The thumb nudges this wheel to change a pipette's volume: gently to 10° either way, then against a clearly stiffer feel to 25°. It returns by itself. An angry thumb may apply 0.5 N m.

Datum: the column's axis and the handle's rim. The column is 7.8 mm across up to a shoulder at 6.4, then 6.8 up to a shim at 7.6. Round it is a well of radius 10 with its floor at 1.5; the body's top is at 3.1. Slots in the well's wall, out to radius 11.05, span ±45° about front and rear.

Two springs lie in the well, with legs at ±22° reaching radius 9.3: wire 0.5 about the right, 0.7 about the left. Fixed shoulders between the legs end at radius 7.6. A sensor under the floor reads two 3 x 2 magnets, 7.5 from the axis, ±16° about the front. A 17 mm button sits in the wheel's middle, down to 8.6. We build 20,000 a year.

Acetal slides on a plastic column without grease, and one moulding can carry every feature the springs and stops need. A 1 mm web with a 7.0 bore turns between shoulder and shim with 0.2 of float.

The two-stage feel comes from two guides under the web, at radius 8.2 and beyond. The right one fills the space between the light spring's legs, so it centres the wheel at once. The left one is 10° narrower each side, so the strong spring joins in only after 10°.

Lugs of ±20° run in the ±45° slots and stop at 25°. At 0.5 N m each lug takes 500 / (2 x 10.4) = 24 N, about 20 MPa on its end.

Each magnet is pressed between three flats, with its face 0.2 mm above the floor, which shuts it in. The rim is 22.5 mm across, rounded on top, with 12 notches for grip.

The model, in CadQuery:

```python
"""Wheel."""

import math
import cadquery as cq

DRAFT = 0.6
WELL_R = 10
FLOOR = 1.5
HUB_D = 6.8
WEB_Z = 6.4
WEB_T = 1
WHEEL_D = 22.5
WHEEL_FROM = 3.3
WHEEL_TO = 9.5
NOTCHES = 12
BUTTON_D = 17
FINE = 10
LEG_ANGLE = 22
LUG_ANGLE = 20
GUIDE_R = 8.2
LUG_R = 10.85
LIGHT, STRONG = (0.5, 3, 0.55), (0.7, 2, 0.75)  # wire, whole turns, pitch
MAGNET_R, MAGNET_Z = 7.5, FLOOR + 0.2  # opposite poles down; the well's floor shuts them in
MAGNETS = [(MAGNET_R * math.sin(math.radians(a)), -MAGNET_R * math.cos(math.radians(a))) for a in (-16, 16)]


def turned(*points):
    """A round body about Z from its outline as (radius, height)."""
    return cq.Workplane("XZ").polyline(points).close().revolve(360, (0, 0, 0), (0, 1, 0))


def sector(z, r0, r1, middle, half, inset=0):
    r0, r1 = r0 + inset, r1 - inset

    def at(r, side):
        angle = math.radians(middle) + side * (math.radians(half) - math.asin(inset / r))
        return r * math.cos(angle), r * math.sin(angle)

    return (
        cq.Workplane("XY", origin=(0, 0, z))
        .moveTo(*at(r1, -1))
        .threePointArc(at(r1, 0), at(r1, 1))
        .lineTo(*at(r0, 1))
        .threePointArc(at(r0, 0), at(r0, -1))
        .close()
    )


def drafted(r0, r1, middle, half):
    """A sector from the web down to the magnets' level, narrowing by the draft."""
    inset = (WEB_Z - MAGNET_Z) * math.tan(math.radians(DRAFT))
    top = sector(WEB_Z, r0, r1, middle, half).val()
    bottom = sector(MAGNET_Z, r0, r1, middle, half, inset).val()
    return cq.Workplane(obj=cq.Solid.makeLoft([top, bottom]))


def notch(r):
    return (
        cq.Workplane("XZ")
        .polyline([(r + 0.1, WHEEL_TO - 3.8), (r + 0.1, WHEEL_TO + 0.2), (r - 1.7, WHEEL_TO + 0.2), (r - 0.7, WHEEL_TO - 1.6)])
        .close()
        .extrude(0.4, both=True)
    )


r, inside = WHEEL_D / 2, WELL_R - 0.3
part = turned((inside, WHEEL_FROM), (r, WHEEL_FROM), (r - 0.2, WHEEL_TO), (BUTTON_D / 2 + 0.25, WHEEL_TO), (BUTTON_D / 2 + 0.2, WEB_Z + WEB_T),
              (HUB_D / 2 + 0.1, WEB_Z + WEB_T), (HUB_D / 2 + 0.1, WEB_Z), (inside - 0.05, WEB_Z))
part = part.faces(">Z").edges(cq.selectors.RadiusNthSelector(-1)).fillet(2)

# spring guides and the magnets' post
for middle, (wire, *_), free in ((0, LIGHT, 0), (180, STRONG, FINE)):
    half = LEG_ANGLE - free - math.degrees(math.asin(wire / 2 / GUIDE_R))
    part = part.union(drafted(GUIDE_R, inside + 0.1, middle, half))
part = part.union(drafted(5.2, inside + 0.1, 270, 33))

# stop lugs
for middle in (90, 270):
    part = part.union(sector(WHEEL_FROM, inside, LUG_R, middle, LUG_ANGLE).extrude(MAGNET_Z - WHEEL_FROM))

# each magnet is gripped by three flats, which spare the wall
flats = cq.Workplane("XY").polygon(3, 2 * 1.45 / math.cos(math.pi / 3)).extrude(2).rotate((0, 0, 0), (0, 0, 1), 270)
pocket = cq.Workplane("XY").circle(1.53).extrude(2).intersect(flats)
bore = turned((0, 0), (1.12, 0), (1.05, WEB_Z), (0, WEB_Z))
for x, y in MAGNETS:
    part = part.cut(pocket.translate((x, y, MAGNET_Z))).cut(bore.translate((x, y, 0)))

for i in range(NOTCHES):
    part = part.cut(notch(r).rotate((0, 0, 0), (0, 0, 1), i * 360 / NOTCHES))

result = part
```
